- Job: one of two parallel links that hang a platform from a driven arm.
- Datum: the line through its two ball joints, at mid-length. "Inward" is toward the other link.
- Joints: 10 mm balls, 128 mm apart, enter from the inward side; the link swings 37° each way.
- Springs: two, 45 mm each side of the middle, draw the links together with 1.2 N each. Their 0.4 mm wire hooks hold on M2 screws that lie across the link, 3.5 mm outward of the datum line.
- Brace: a bar 5.7 mm thick and 9 mm wide pivots on an M2 screw at the datum, and is slid in from outside.
- Largest working load: 0.4 N.
- Weight matters: small motors lift all the links.
- Volume: 120 a year. Dry room; joints greased.

With loads near 1 N, weight sets the walls. I print the link in ABS as a flat bar 146 x 18 x 6 mm, hollow inside, with 0.9 mm walls and 0.6 mm skins. A middle rib keeps the cell roofs to bridges under 8 mm.

It lies on its outer face, so the cups open upward and need no supports. Each cup is 10.3 mm across, leaving 0.3 mm of play that the springs take up. Its mouth is as wide as the cup, so the ball seats freely. A solid cone carries it, with 1.35 mm of floor.

A slot 40 x 6 mm runs right through for the brace. Lugs beside it rise to 12 mm, because the pivot has to lie on the line of the balls, above the bar.

Two slots, 10 x 2 mm, admit the spring hooks. The cross holes are 1.7 mm, drilled after printing, in which M2 screws form their thread. A 5 mm wide solid strip surrounds each spring screw.

The model, in CadQuery:

```python
"""Forearm link. Lies on its outer face; its screws enter from +y."""

import cadquery as cq

LINK_L = 128
M2_PILOT = 1.7
LEAD_IN = 0.4  # chamfer of mouths, and of edges that lie on the printer's bed
WALL, SKIN, M2_BOSS = 0.9, 0.6, 5  # two beads, four layers, and the plastic across a screw
BALL_D = 10
LINK_W, LINK_T = 18, 6
CUP_TOP, CUP_TOP_D = 8, 13
CUP_FOOT_D = 7  # of the cone that carries a cup inside the link
CUP_Z, CUP_PLAY = 6.5, 0.3  # the cup's centre above the outer face, and its play on the ball
SLOT_L, SLOT_W = 40, 6
EYE_SLOT_X, EYE_SLOT_L, EYE_SLOT_W = 47, 10, 2
ANCHOR_X, ANCHOR_Z = 45, LINK_T / 2  # on the coils' axis, 2 mm from the slots' middles, so that the springs pull straight
PIVOT_LUG_D = 11  # the brace pivots on the line of the cups, so that it skews with the pair
PIVOT_SINK_D, PIVOT_SINK = 4.5, 1.8
CUPS = [(-LINK_L / 2, 0), (LINK_L / 2, 0)]
EYE_SLOTS = [(-EYE_SLOT_X, 0), (EYE_SLOT_X, 0)]


def cup_cones(z, foot_d, height):
    """A cone below each cup, from its foot at z."""
    cone = cq.Solid.makeCone(foot_d / 2, CUP_TOP_D / 2, height)
    return (
        cq.Workplane("XY", origin=(0, 0, z))
        .pushPoints(CUPS)
        .eachpoint(lambda loc: cone.moved(loc), True)
    )


def link_cells():
    """The closed cells inside a link, to each side of a middle rib, so that their roofs bridge 8 mm at most."""
    outline = (
        cq.Sketch()
        .slot(LINK_L, LINK_W - 2 * WALL)
        .rect(LINK_L + LINK_W, WALL, mode="s")
        .rect(SLOT_L + 2 * WALL, SLOT_W + 2 * WALL, mode="s")
        .rect(PIVOT_LUG_D, LINK_W, mode="s")
        .push(EYE_SLOTS)
        .ellipse(EYE_SLOT_L / 2 + WALL, EYE_SLOT_W / 2 + WALL, mode="s")
        .reset()
        .push([(-ANCHOR_X, 0), (ANCHOR_X, 0)])
        .rect(M2_BOSS, LINK_W, mode="s")
        .reset()
    )
    return (
        cq.Workplane("XY", origin=(0, 0, SKIN))
        .placeSketch(outline)
        .extrude(LINK_T - 2 * SKIN)
        .cut(cup_cones(0, CUP_FOOT_D, LINK_T - SKIN))
    )


cup_r, cells = (BALL_D + CUP_PLAY) / 2, link_cells()

# the brace's lugs, which the slot parts in two
lugs = cq.Workplane("XZ").center(0, CUP_Z).circle(PIVOT_LUG_D / 2).extrude(LINK_W / 2, both=True)
slots = (
    cq.Workplane("XY")
    .rect(SLOT_L, SLOT_W)
    .pushPoints(EYE_SLOTS)
    .ellipse(EYE_SLOT_L / 2, EYE_SLOT_W / 2)
    .extrude(CUP_Z + PIVOT_LUG_D)
)
balls = cq.Workplane("XY", origin=(0, 0, CUP_Z)).pushPoints(CUPS).sphere(cup_r, combine=False)
pilots = (
    cq.Workplane("XZ")
    .pushPoints([(-ANCHOR_X, ANCHOR_Z), (ANCHOR_X, ANCHOR_Z), (0, CUP_Z)])
    .circle(M2_PILOT / 2)
    .extrude(LINK_W / 2, both=True)
)

link = (
    cq.Workplane("XY")
    .slot2D(LINK_L + LINK_W, LINK_W)
    .extrude(LINK_T)
    .faces("<Z")
    .edges()
    .chamfer(LEAD_IN)
    .cut(cells)
    .union(cup_cones(LINK_T, LINK_W, CUP_TOP - LINK_T))
    .union(lugs)
    .cut(slots)
    .cut(balls)
    .copyWorkplane(cq.Workplane("XY", origin=(0, 0, CUP_TOP)))
    .pushPoints(CUPS)
    .cskHole(2 * cup_r, 2 * (cup_r + LEAD_IN), 90, CUP_TOP - CUP_Z)  # the mouth is as wide as the cup, so the springs draw the ball in freely
    .cut(pilots)
    .copyWorkplane(cq.Workplane("ZX", origin=(0, LINK_W / 2, CUP_Z)))
    .pushPoints([(0, 0)])
    .hole(PIVOT_SINK_D, PIVOT_SINK)
)

result = link
```
